Please design the catch that keeps a car charger's connector in its holster until the driver's thumb lifts it. It works outdoors, from -40 to +60 °C, without grease.

Datum: the connector's axis at the wall's outer face, x outward, z up.
- Pivot: a 3 mm steel pin across, at x -46, z 27.
- Spring: a coil 6.5 mm across on z 38, from x -52 to -39, pushing outward with about 23 N.
- Connector: its top is at z 21.5 to 22. A window in it runs from x -17 to -7 and is 11 mm wide. It may arrive 3 mm too high.
- Holster: a slot 11.2 mm wide at the wall and 10.3 at its inner end, with its roof at z 46. From x -9.5 to -3 it widens to 15.2 mm above two ledges at z 29.
- Wall opening: upper edge at z 36.

The catch may swing up 6°. With the holster empty it must stay level. A driver who pulls without lifting must not break it. 2,000 a year.

I make the catch as a bell crank, moulded in acetal, which slides on the steel pin and the connector without grease. It is 10 mm wide, so it has 0.2 to 0.6 mm of play on each side in the slot.

The spring pushes an upright arm above the pin, which presses the nose down. A shallow seat between two lips keeps the coil in place. A rib on top would give the thumb nothing to lift by, and under the nose's tip only 3.3 mm is free above the connector. So an upright 3 mm thick stands on the nose's end, from x 21 to 24, and carries a lip at z 47 to 50 out to x 40. That leaves 25 mm above the connector, room for a thumb in a winter glove, and lifting there, 78 mm from the pin, starts at 23 x 11 / 78 = 3.2 N. The lip's top is 14 mm above the wall opening's edge, so the holster, which is fitted from inside with the catch in it, must go in 15 mm low and be raised once the lip is through, 12 to 20 mm short of its place: there the upright is already outside the wall, and the holster still clear of its studs.

The tooth is 3.2 mm deep and enters the window by 2.5 mm. Its outer side is a ramp, which the arriving connector lifts. Its holding flank stands at 65°: it holds the parked connector, but a hard pull cams it up instead of shearing it. Under the nose a 30° ramp, 3 mm high, lets a connector that arrives high lift the catch.

Two ears, 2 mm long, rest on the ledges when the holster is empty. The body is hollowed from one side to walls of about 2 mm, so that most of it cools evenly. Above z 34 the arm stays solid, up to 5 mm thick; it cools more slowly and may sink a little. The upright and its lip are solid too, but only 3 mm thick.

The part in CadQuery (millimetres):

```python
"""Holster catch. A bell crank: the spring pushes its arm outward, so that the ramped tooth drops into the head's window."""

import cadquery as cq
from math import radians, tan

DRAFT = 0.5
LOCK_WINDOW = (-17, -7, -5.5, 5.5)
HEAD_OUT = 24
CATCH_W = 10
CATCH_Z = 22.3
CATCH_TOP = 31
CATCH_TOOTH = 3.2
CATCH_EAR_XS = (-8, -3.5)
CATCH_EAR = 2
CATCH_FLANK = 65
NOSE_RAMP, NOSE_ANGLE = 3, 30  # under the catch's nose: the head lifts it
THUMB_T, THUMB_X, THUMB_Z = 3, 40, 47  # the thumb's lip: thickness, end and underside, 25 above the connector
CATCH_PIVOT = (-46, 27)
SPRING_XS = (-52, -39)
SPRING_Z = 38
SPRING_D = 6.5


def outline(corners):
    """A face through corners (x, z) or (x, z, radius)."""
    points = [c[:2] for c in corners]
    sketch = cq.Sketch().polygon(points + points[:1])
    for x, z, radius in (c for c in corners if len(c) == 3):
        sketch = sketch.reset().vertices(cq.selectors.NearestToPointSelector((x, z, 0))).fillet(radius)
    return sketch.reset()


def drafted(corners, amount):
    """An extrusion from the catch's side at +y that narrows by the draft."""
    side = cq.Workplane("XZ", origin=(0, CATCH_W / 2, 0))
    return side.placeSketch(outline(corners)).extrude(amount, taper=DRAFT)


def beyond(a, b):
    """The point a little past b on the line from a, to root a flank in the bar."""
    return (b[0] + 0.2 * (b[0] - a[0]), b[1] + 0.2 * (b[1] - a[1]))


tail, seat, half = CATCH_PIVOT[0] - 4.5, SPRING_XS[1], SPRING_D / 2 + 0.4
root, crest = LOCK_WINDOW[0] - 0.2, CATCH_Z - CATCH_TOOTH
heel = HEAD_OUT - NOSE_RAMP / tan(radians(NOSE_ANGLE))
arm_top = SPRING_Z + 5.5

# the bar, with its nose
bar = [(tail, CATCH_Z, 4), (heel, CATCH_Z), (HEAD_OUT, CATCH_Z + NOSE_RAMP), (HEAD_OUT, CATCH_TOP), (tail, CATCH_TOP, 4)]

tip = (root + CATCH_TOOTH / tan(radians(CATCH_FLANK)), crest)
tooth = [beyond(tip, (root, CATCH_Z)), tip, (-13, crest), beyond((-13, crest), (LOCK_WINDOW[1], CATCH_Z))]

# the upright on the nose's end, with the lip that the thumb lifts
upright = [(HEAD_OUT - THUMB_T, CATCH_TOP - 1), (HEAD_OUT, CATCH_TOP - 1), (HEAD_OUT, THUMB_Z + 1), (HEAD_OUT - THUMB_T, THUMB_Z + 1)]
thumb_lip = [(HEAD_OUT - THUMB_T, THUMB_Z), (THUMB_X, THUMB_Z, 1), (THUMB_X, THUMB_Z + THUMB_T, 1), (HEAD_OUT - THUMB_T, THUMB_Z + THUMB_T)]

# the arm, with a lip and a foot around the spring's seat
arm = [beyond((seat + 3, arm_top), (seat + 6, CATCH_TOP)), (seat + 3, arm_top), (seat, arm_top), (seat, CATCH_TOP - 1)]
lip = [(seat - 1.5, SPRING_Z + half), (seat + 2, SPRING_Z + half), (seat + 2, arm_top), (seat - 1.5, arm_top)]
foot = [(seat - 1.5, CATCH_TOP - 1), (seat + 2, CATCH_TOP - 1), (seat + 2, SPRING_Z - half), (seat - 1.5, SPRING_Z - half)]

catch = drafted(bar, CATCH_W)
for corners in (tooth, upright, thumb_lip, arm, lip, foot):
    catch = catch.union(drafted(corners, CATCH_W))

# the pocket, which follows the bar, the tooth and the arm
low, high = CATCH_Z + 2, CATCH_TOP - 2
bar_pocket = [(seat - 3, low, 1), (heel - 0.5, low), (HEAD_OUT - 2, low + 2), (HEAD_OUT - 2, high, 1), (seat - 3, high, 1)]
tip = (-14.2, low - 3, 1)
tooth_pocket = [beyond(tip, (-15.7, low)), tip, beyond(tip, (-8, low))]
arm_pocket = [beyond((seat + 3.3, high + 5), (seat + 4.5, high)), (seat + 3.3, high + 5), (seat + 1.8, high + 5),
              beyond((seat + 1.8, high + 5), (seat + 1.8, high))]

pocket = drafted(bar_pocket, CATCH_W - 2)
for corners in (tooth_pocket, arm_pocket):
    pocket = pocket.union(drafted(corners, CATCH_W - 2))
catch = catch.cut(pocket)

ears = (
    cq.Workplane("XY", origin=(CATCH_EAR_XS[0], 0, CATCH_TOP - CATCH_EAR))
    .box(CATCH_EAR_XS[1] - CATCH_EAR_XS[0], CATCH_W + 2 * CATCH_EAR, CATCH_EAR - 0.2, centered=(False, True, False))
)
pivot = cq.Workplane("XZ").moveTo(*CATCH_PIVOT).circle(1.6).extrude(CATCH_W, both=True)
catch = catch.union(ears).cut(pivot)

result = catch
```
